A child's thumb works this part on a toy remote, and it passes the push to a small switch inside. Heights are from the remote's top face. The part moves in a fixed ring with a 14.8 mm bore, whose underside is 2.5 mm down and runs out to 16.7 mm across; it must not come out through the ring. The switch's plunger is 3.5 mm across and ends 1.9 mm down; it needs 1.6 N and moves 0.25 mm. The switch's body, 6 x 6 mm, starts 3.4 mm down, and its board lies 6.9 mm down. No moulding tolerance may leave the switch pressed. Each remote has two, so 400,000 a year.

The switch moves only 0.25 mm, so stray tolerance is the real risk. The part therefore hangs loose: its flange sits 0.3 mm under the ring, and it can lift off the plunger before anything presses on the switch.

It is a hollow cap in ABS, injection moulded. The outside is 14.4 mm, with 0.2 mm of play all round in the ring. The top stands 3.6 mm above the remote with a rounded edge, so the thumb finds it and can push it right down.

The 16.6 mm flange is 1 mm thick and keeps the cap from coming out. Inside, a stem 2.6 mm across at its tip reaches down to the plunger. The skirt round it is 12 mm wide inside, so it clears the corners of the switch's body as it goes down. The top is 1.5 mm thick and the skirt about 1.2 mm, close enough to limit sink marks round the edge. A solid stem is too thick for this: at 2.8 mm across where it meets the top, nearly twice the top's thickness, it draws a sink mark in the middle of the face the child sees. The stem is therefore a cross of two ribs, 0.9 mm thick where they meet the top (60% of its thickness) and 0.8 mm at the tip, so that they leave the mould. Where they cross, they measure 1.3 mm from corner to corner, still less than the top.

The model, in FreeCAD:

```python
"""Button."""

import FreeCAD as App
import Part
from FreeCAD import Vector

WALL = 1.5
BOARD, KEY_FLOAT = 1.2, 0.3  # a key floats on its switch, so that no tolerance holds it down
REMOTE_DECK = 26.5
BUTTON_D = 14.4
BUTTON_PROUD = 3.6
SENDER_Z = 18.4
PUSH_H = 5
STEM_D, RIB_T, RIB_LEAN = 2.6, 0.9, 0.0125  # across the stem's tip, a rib's thickness at the top, and the draft of each side per mm


def stem_rib(tip, root):
    """One rib of the stem's cross, thin so that it draws no deep sink mark, and run on into the top."""
    hoops = []
    for z in (tip, root + 0.5):
        x, y = STEM_D / 2 + RIB_LEAN * (z - tip), RIB_T / 2 + RIB_LEAN * (z - root)
        hoops.append(Part.makePolygon([Vector(-x, -y, z), Vector(x, -y, z), Vector(x, y, z), Vector(-x, y, z), Vector(-x, -y, z)]))
    return Part.makeLoft(hoops, True, True)


def make_button():  # z = 0 at the remote's deck
    r, low, stem = BUTTON_D / 2, -WALL - 1 - KEY_FLOAT, SENDER_Z + BOARD + PUSH_H - REMOTE_DECK
    inside = [
        Vector(0, 0, BUTTON_PROUD - WALL),
        Vector(1.6, 0, BUTTON_PROUD - WALL),
        Vector(r - 2.3, 0, BUTTON_PROUD - WALL - 0.3),
        Vector(r - 1.3, 0, BUTTON_PROUD - WALL - 1.4),
        Vector(r - 1.2, 0, low - 1),
    ]
    outside = [
        Vector(r + 1.1, 0, low - 1),
        Vector(r + 1.1, 0, low),
        Vector(r, 0, low),
        Vector(r - 0.1, 0, BUTTON_PROUD - 2.2),
    ]
    shoulder = Part.Arc(outside[-1], Vector(r - 1.1, 0, BUTTON_PROUD - 0.65), Vector(r - 3, 0, BUTTON_PROUD)).toShape()
    top = Part.makePolygon([Vector(r - 3, 0, BUTTON_PROUD), Vector(0, 0, BUTTON_PROUD), inside[0]])
    profile = Part.Wire(Part.makePolygon(inside + outside).Edges + [shoulder] + top.Edges)
    cap = Part.Face(profile).revolve(Vector(0, 0, 0), Vector(0, 0, 1), 360)

    rib = stem_rib(stem, BUTTON_PROUD - WALL)
    ribs = [rib.rotated(Vector(0, 0, 0), Vector(0, 0, 1), turn) for turn in (0, 90)]
    return cap.fuse(ribs).removeSplitter()


result = make_button()
Part.show(result)
```
